Hub for the drive wheel of a robot vacuum cleaner: it carries a stretched-on tyre and passes the axle's torque to it.

- Datum: the tyre's inner face, on the axle's line; distances run outward, toward the gear case.
- Tyre: soft, 19 mm wide, free bore 58.6 mm.
- Axle: steel, 4.5 mm with a knurled end, from 1.5 to 8.3 mm.
- A fixed bearing sleeve of 13 mm diameter surrounds the axle and reaches in from the gear case as far as 8.5 mm from the datum.
- The gear case's flat face, where the sleeve begins, stands 20 mm from the datum.
- A wall of the machine stands 2.2 mm inward of the datum.
- Wheel load 14 N; torque up to 0.3 N m, both ways; about 80 rpm.
- Dust, hair and damp floors.
- Needed: 200,000 a year.

The bearing sleeve comes in from one side to within 8.5 mm of the tyre's inner face, so the hub is a cup: a closed disc on the inner side and an open rim that reaches back over the sleeve. The bearing then sits under the tyre and the axle hardly bends.

It is moulded in ABS. The rim is 60 mm across, so the 58.6 mm tyre is stretched by 1.4 mm and grips. A flange 1 mm high on the inner side stops it from creeping off toward the machine's wall.

The boss ends at 8.3 mm, 0.2 short of the sleeve. Its bore is 4.435 mm, a press fit on the knurl. Peak torque makes 0.3 / 0.00225 = 133 N at the bore, spread over 96 mm², or 1.4 MPa. The 2 mm disc carries it on to the rim in shear: round the 9.2 mm foot of the boss that is 300 / (2π × 4.6² × 2) = 1.1 MPa. Six ribs of 1.3 mm stiffen the disc, so that side loads don't tilt the rim. The bore is blind, so no hair gets in along the axle from the disc's side.

The part in build123d (millimetres):

```python
"""Wheel hub."""

import math
from functools import cache
from build123d import *

DRAFT = 0.7
TYRE_W = 19
HUB_R = 30
AXLE_TIP = 4.5
SLEEVE = 11.5
CUT = Mode.SUBTRACT


def polar(at, r, turn):
    return at[0] + r * math.cos(math.radians(turn)), at[1] + r * math.sin(math.radians(turn))


def bearing(a, b):
    return math.degrees(math.atan2(b[1] - a[1], b[0] - a[0]))


def outline(points, r=0, grow=0):
    """A polygon with its corners rounded to r."""
    area = sum(a[0] * b[1] - a[1] * b[0] for a, b in zip(points, [*points[1:], points[0]]))
    wire = Wire.make_polygon([tuple(p) for p in (points if area > 0 else points[::-1])])
    face = Face(wire.offset_2d(grow, kind=Kind.INTERSECTION) if grow else wire)
    return face.fillet_2d(r + grow, face.vertices()) if r and r + grow > 0.2 else face


def oblong(x0, x1, y0, y1, r=0, grow=0):
    (x0, x1), (y0, y1) = sorted((x0, x1)), sorted((y0, y1))
    return outline([(x0 - grow, y0 - grow), (x1 + grow, y0 - grow), (x1 + grow, y1 + grow), (x0 - grow, y1 + grow)], r and r + grow)


def tile(at, length, width, turn=0, r=0):
    return Pos(*at) * Rot(0, 0, turn) * oblong(-length / 2, length / 2, -width / 2, width / 2, r)


def disc(at, d):
    return Face(Wire.make_circle(d / 2, Plane((at[0], at[1], 0))))


def web(a, b, t):
    return tile(((a[0] + b[0]) / 2, (a[1] + b[1]) / 2), math.dist(a, b), t, bearing(a, b))


def drawn(face, z0, z1, true=None, angle=DRAFT):
    """The face drawn from z0 to z1, narrowing by the draft on its way. It has its true size at z0, or at true."""
    way = Vector(0, 0, 1 if z1 > z0 else -1)
    solid = Solid.extrude(Pos(0, 0, z0) * face, (0, 0, z1 - z0))
    if not angle:
        return solid
    walls = [f for f in solid.faces() if abs(f.normal_at().Z) < 0.5]
    return solid.draft(walls, Plane((0, 0, z0 if true is None else true), z_dir=way), angle)


def straight(face, z0, z1):
    return drawn(face, z0, z1, angle=0)


def bores(points, d, z0, z1):
    return [straight(disc(p, d), z0, z1) for p in points]


def turned(profile, r=0, corners=()):
    """A profile of (radius, z) turned about z, with the listed corners rounded to r."""
    face = outline(profile)
    if r:
        face = face.fillet_2d(r, [v for v in face.vertices() if any(math.dist((v.X, v.Y), profile[k]) < 1e-6 for k in corners)])
    return Solid.revolve(Plane.XZ * face, 360, Axis.Z)


def ribs(faces, z0, z1):
    return [drawn(f, z0, z1) for f in faces]


@cache
def make_wheel_hub():
    """z runs outward from the tyre's inner face."""
    end, boss = TYRE_W, TYRE_W + 1 - SLEEVE - 0.2
    with BuildPart() as hub:
        add(turned([(0, -1.3), (HUB_R - 6, -1.2), (HUB_R + 1, -1), (HUB_R + 1, 0), (HUB_R + 0.1, 0), (HUB_R - 0.1, end), (HUB_R - 1.6, end), (HUB_R - 1.8, 0.7), (4.6, 0.7), (4.5, boss), (0, boss)]))
        add(ribs([web(polar((0, 0), 4, turn), polar((0, 0), HUB_R - 1, turn), 1.3) for turn in range(0, 360, 60)], 0, boss - 1))
        add(bores([(0, 0)], AXLE_TIP - 0.065, 1, boss + 1), mode=CUT)
    return hub.part


result = make_wheel_hub()
```
